A field rover's deck seal must run unbroken past the pivot opening in each side of the hull, and rain must not get in there. Measured inward from the hull's inner face and down from its rim plane, which lies 25 mm below the hull's top edge, the part bridges two 6 mm aluminium plates that stand square to the 4 mm aluminium hull, 120 mm apart; the foam gasket lies on the rim plane from 9 to 30 mm in, a bearing block with its top flush with that plane begins 25 mm in, and midway between the plates a 116 mm hub turns on an axis 77 mm down. It carries only the gasket's squeeze, stands outdoors in a gutter that collects water, and 50 are needed a year.

This is a small bridge that has to be watertight on three edges, so I weld it to the hull and both plates. 6061 flat bar welds to them and needs only sawing.

The bar is 20 mm wide. That puts 11 mm of metal under the gasket, from 9 to 20 mm in, and leaves 5 mm to the bearing block, whose flush top carries the gasket's inner edge. It also closes the gutter between gasket and hull.

The hub's top is 77 − 58 = 19 mm below the rim, so a 6 mm bar leaves 13 mm of air above it. The length is the full 120 mm between the plates. The top lies in the rim plane, and the welds at the bar's two ends are dressed flush so that the gasket meets no step. The weld along the hull lies in the gutter, outside the gasket, and stays as it is.

The model, in FreeCAD:

```python
"""Deck sill. Carries the deck's gasket from one cross plate to the other, over the pivot's hub.

The origin is on the hub's axis, in the middle of the hull; the hull's inner face is at x = 340 and the rim plane at z = 77.
"""

import FreeCAD as App
import Part
from FreeCAD import Vector

HULL = 4
BLOCK_HALF = 60
TUB_X = 344
TUB_RIM = 77
TUB_IN = TUB_X - HULL
SILL = (20, 6)

sill = Part.makeBox(SILL[0], 2 * BLOCK_HALF, SILL[1], Vector(TUB_IN - SILL[0], -BLOCK_HALF, TUB_RIM - SILL[1]))

result = sill
Part.show(result)
```
